Needed: 90,000 a year of the piece that closes the top of a felt-tip pen and fixes that pen, as a leg, in a toy robot's plywood plate. Heights are from the pen tube's upper end: below it, the tube is a hexagon 7.5 mm across flats with a 5.8 mm bore, in which the ink reservoir, 5.4 mm thick, ends 5 mm down and must be kept in; above it, the 2 mm plate lies from 3.3 to 5.3 mm on the axis, tilted by 5.4 degrees, with a 6 mm hole, drawn out to 6.2 mm in the direction of the tilt, whose crush nodes reach in to 5.75 mm. A child pushes the plate on by hand, and 10 N may later press it down towards the tube, where it must not run on over the pen.

PP moulding gives the barbs, the collar and the knob in one piece, and the plug stays a little springy for its press fit.

The spigot is 5 mm long, so it meets the reservoir. It is 5.9 mm thick in the 5.8 mm bore, with two barbs of 6.1 mm that hold it in. Two side slides form them, and the mould parts under the collar.

The 7.4 mm collar sits on the tube's end and stays inside its flats. It also catches the plate if a hand pushes it down, after about 2 mm.

The knob is 6.0 mm and has no draft from 2.9 to 5.7 mm. The tilted plate touches it between about 3.0 and 5.6 mm, so the nodes grip an even diameter. A rounded top edge of 0.8 mm leads it into the hole.

A 3.6 mm core from below keeps the walls near 1.1 mm and avoids sink marks.

The model, in FreeCAD:

```python
"""End plug. z = 0 is the barrel's top end. The top plate sits on the straight part of the knob."""

import FreeCAD as App
import Part
from FreeCAD import Vector
from math import radians, sqrt, tan

DRAFT = 0.6                     # degrees, on all mouldings
SEAT_L = 2.8                    # a moulded seat that grips is straight for this length
COLLAR_D, COLLAR_H = 7.4, 1
SPIGOT_D, SPIGOT_L = 5.9, 5
BARB_D, BARB_L, BARBS_AT = 6.1, 1, (1.2, 2.8)   # two rings on the spigot
KNOB_D, KNOB_H, KNOB_EDGE, KNOB_CROWN = 6, 5.5, 0.8, 0.3
PEN_CORE_D, PLUG_ROOF = 3.6, 1.2
LEAD_IN = 0.3


def taper(length):
    """What the draft takes off a radius over this length."""
    return length * tan(radians(DRAFT))


def spigot_side(root, way):
    """A spigot's outside as (r, z), from its root to its end."""
    r = SPIGOT_D / 2
    barbs = [point for z in BARBS_AT for point in ((r, z - LEAD_IN), (BARB_D / 2, z), (r, z + BARB_L))]
    return [(x, root + way * z) for x, z in ((r, 0), *barbs, (r - LEAD_IN / 2, SPIGOT_L))]


def rings(shape, z):
    """The circular edges at this height, smallest first."""
    found = [e for e in shape.Edges
             if not e.Degenerated and isinstance(e.Curve, Part.Circle) and abs(e.Curve.Center.z - z) < 0.01]
    return sorted(found, key=lambda e: e.Curve.Radius)


top, core, knob = COLLAR_H + KNOB_H, PEN_CORE_D / 2, KNOB_D / 2
roof, seat = top - PLUG_ROOF, top - KNOB_EDGE - SEAT_L

# half section (r, z), from the middle of the crown through the bore and up the outside
points = [(0, top + KNOB_CROWN), (0, roof), (core, roof),
          (core + taper(roof + SPIGOT_L), -SPIGOT_L), *reversed(spigot_side(0, -1)),
          (COLLAR_D / 2, 0), (COLLAR_D / 2 - taper(COLLAR_H), COLLAR_H),
          (knob + taper(seat - COLLAR_H), COLLAR_H), (knob, seat), (knob, top)]
outline = Part.makePolygon([Vector(r, 0, z) for r, z in points])

# crown
crown_r = (knob ** 2 + KNOB_CROWN ** 2) / (2 * KNOB_CROWN)
crown_mid = top + KNOB_CROWN - crown_r + sqrt(crown_r ** 2 - (knob / 2) ** 2)
crown = Part.Arc(Vector(knob, 0, top), Vector(knob / 2, 0, crown_mid), Vector(0, 0, top + KNOB_CROWN)).toShape()

section = Part.Face(Part.Wire([*outline.Edges, crown]))
plug = section.revolve(Vector(0, 0, 0), Vector(0, 0, 1), 360)
plug = plug.makeFillet(KNOB_EDGE, rings(plug, top))
plug = plug.makeFillet(LEAD_IN, [rings(plug, z)[0] for z in (COLLAR_H, roof)])

result = plug
Part.show(result)
```
